Network cards are changed in a live power unit. This part leads the card to its connector and keeps card and fingers away from 120 V wiring.

Datum: the middle of the card mouth on the front wall's inner face; x right, y back, z up, in mm.

- Mouth 52 x 23. Screws through the wall need M3 threads at (±35.5, 0), (-35.5, -9.5) and (35.5, 9.5).
- Card: 1.6 thick, 51 wide, mid-plane at z -5. Its faceplate also fits upside down; the card must then not go in.
- A connector board, 81 x 28.6, seats at y 112 and needs M3 threads at (±35.5, 0).
- Lid underside at z 16.4; its M3 screws come down at x ±33.5, y 99.8.
- Room: x ±42, z down to -18. The front wall's top edge folds back under the lid as far as y 11.8, with its underside at z 15.2; a lid screw through it reaches down to z 12.6 at x -36, y 6.3.
- 4,000 a year; no moulds.

The lid can close the top, so the cage is an open trough: 1 mm galvanised DX51D, punched and lanced on a turret and folded on a brake. Zinc saves painting a hidden part.

Its walls are 52 apart, 0.5 clear of the card on each side. At both ends they turn outward into flanges, 81 across, that carry clinched nuts for the wall and the connector board. A tab on each wall reaches up to the lid's screws.

The guides are lanced from the walls, so there are no loose rails. They are 78 long, stand 3 inward and leave a gap of 2 for the 1.6 card. In front of them, lances 10 long and splayed by 12° form a funnel. One more lance in each wall crosses z 5, where the edge of an upside-down card would run, and stops it about 30 mm in.

CAD program (FreeCAD, mm):

```python
"""Card cage. A trough behind the slot with two card guides; its origin is the middle of its mouth."""

import math

import FreeCAD as App
import Part
from FreeCAD import Vector

HEIGHT = 43.6
T, CAGE_T, BEND = 1.2, 1, 2  # sheet of pan and cover, sheet of the cage, outside radius of their bends
CAGE_R = BEND - CAGE_T
PAN_H = HEIGHT - T
M3_CLINCH = 4.2
SLOT_X, SLOT_Z, SLOT_SCREW_X, SLOT_SCREW_Z = 107, 26, 35.5, 9.5
BLANK_SCREWS = [(-SLOT_SCREW_X, -SLOT_SCREW_Z), (SLOT_SCREW_X, SLOT_SCREW_Z)]
CAGE_SCREWS = [(-SLOT_SCREW_X, 0), (SLOT_SCREW_X, 0)]
TOP_SCREW_X, TOP_SCREW_Y = 33.5, 101
CAGE_IN = 52
CAGE_W = 81
CAGE_H = 28.6
CAGE_L = 112
CAGE_TAB = 14
GUIDE_Y, GUIDE_L, GUIDE_GAP, GUIDE_H, GUIDE_Z = 59, 78, 2, 3, -5  # for a card of 1.6
LIP, FUNNEL_L, FUNNEL_ANGLE, FUNNEL_GAP = GUIDE_H + CAGE_T / 2, 10, 12, 2.5


def at(x, y, turn=0):
    """A place on the wall, turned about the wall's normal."""
    return App.Placement(Vector(x, y, 0), App.Rotation(Vector(0, 0, 1), turn))


def sheet(corners, along):
    """Extrude an outline of square corners, each a point and its bend radius; the last one is sharp."""
    edges = []
    last = corners[-1][0]
    for i, (corner, radius) in enumerate(corners):
        back = (corners[i - 1][0] - corner).normalize()
        ahead = (corners[(i + 1) % len(corners)][0] - corner).normalize()
        start, end = corner + back * radius, corner + ahead * radius
        edges.append(Part.LineSegment(last, start).toShape())
        if radius:
            middle = corner + (back + ahead) * (radius * (1 - math.sqrt(0.5)))
            edges.append(Part.Arc(start, middle, end).toShape())
        last = end
    return Part.Face(Part.Wire(edges)).extrude(along)


THROAT = at(GUIDE_Y - GUIDE_L / 2 - FUNNEL_GAP, GUIDE_Z)
LANCES = [
    (FUNNEL_L, THROAT * at(0, 0, turn) * at(0, (GUIDE_GAP + CAGE_T) / 2, s * FUNNEL_ANGLE) * at(s * FUNNEL_L / 2, 0))
    for s, turn in ((-1, 0), (1, 180))
]
LANCES += [(6, at(30, 1 - GUIDE_Z, -90))]
TOP_SCREWS = [(SLOT_X + s * TOP_SCREW_X, TOP_SCREW_Y) for s in (-1, 1)]

wall, top = CAGE_IN / 2, PAN_H - SLOT_Z
outside, edge = wall + CAGE_T, CAGE_W / 2

# Right half of the trough
cage = sheet(
    [
        (Vector(0, BEND, -CAGE_H / 2 - BEND), 0),
        (Vector(outside, BEND, -CAGE_H / 2 - BEND), BEND),
        (Vector(outside, BEND, CAGE_H / 2), 0),
        (Vector(wall, BEND, CAGE_H / 2), 0),
        (Vector(wall, BEND, -CAGE_H / 2 - CAGE_R), CAGE_R),
        (Vector(0, BEND, -CAGE_H / 2 - CAGE_R), 0),
    ],
    Vector(0, CAGE_L - 2 * BEND, 0),
)

# Each wall turns outward at both ends, and in a tab under the cover.
ends = sheet(
    [
        (Vector(edge, 0, -CAGE_H / 2), 0),
        (Vector(wall, 0, -CAGE_H / 2), BEND),
        (Vector(wall, CAGE_L, -CAGE_H / 2), BEND),
        (Vector(edge, CAGE_L, -CAGE_H / 2), 0),
        (Vector(edge, CAGE_L - CAGE_T, -CAGE_H / 2), 0),
        (Vector(outside, CAGE_L - CAGE_T, -CAGE_H / 2), CAGE_R),
        (Vector(outside, CAGE_T, -CAGE_H / 2), CAGE_R),
        (Vector(edge, CAGE_T, -CAGE_H / 2), 0),
    ],
    Vector(0, 0, CAGE_H),
)
tab_y = TOP_SCREW_Y - T - CAGE_TAB / 2
tab = sheet(
    [
        (Vector(wall, tab_y, 0), 0),
        (Vector(wall, tab_y, top), BEND),
        (Vector(edge, tab_y, top), 0),
        (Vector(edge, tab_y, top - CAGE_T), 0),
        (Vector(outside, tab_y, top - CAGE_T), CAGE_R),
        (Vector(outside, tab_y, 0), 0),
    ],
    Vector(0, CAGE_TAB, 0),
)
cage = cage.fuse(ends).fuse(tab).removeSplitter()

guides = [(GUIDE_L, at(GUIDE_Y, GUIDE_Z, turn) * at(0, (GUIDE_GAP + CAGE_T) / 2)) for turn in (0, 180)]
# x runs along the cage, y up, z out of the wall
wall_face = App.Placement(Vector(outside, 0, 0), App.Rotation(Vector(1, 1, 1), 120))
for width, root in guides + LANCES:
    window = Part.makeBox(width, LIP, CAGE_T, Vector(-width / 2, 0, -CAGE_T))
    lip = Part.makeBox(width, CAGE_T, GUIDE_H + CAGE_T, Vector(-width / 2, -CAGE_T / 2, -GUIDE_H - CAGE_T))
    window.Placement = wall_face * root
    lip.Placement = wall_face * root
    cage = cage.cut(window).fuse(lip)

cage = cage.removeSplitter()
cage = cage.fuse(cage.mirror(Vector(0, 0, 0), Vector(1, 0, 0))).removeSplitter()

holes = [
    Part.makeCylinder(M3_CLINCH / 2, 2 * CAGE_T, Vector(x, y - CAGE_T, z), Vector(0, 1, 0))
    for y, points in ((0, CAGE_SCREWS + BLANK_SCREWS), (CAGE_L, CAGE_SCREWS))
    for x, z in points
]
holes += [
    Part.makeCylinder(M3_CLINCH / 2, 2 * CAGE_T, Vector(x - SLOT_X, y - T, top - CAGE_T)) for x, y in TOP_SCREWS
]
for hole in holes:
    cage = cage.cut(hole)

result = cage.removeSplitter()
Part.show(result)
```
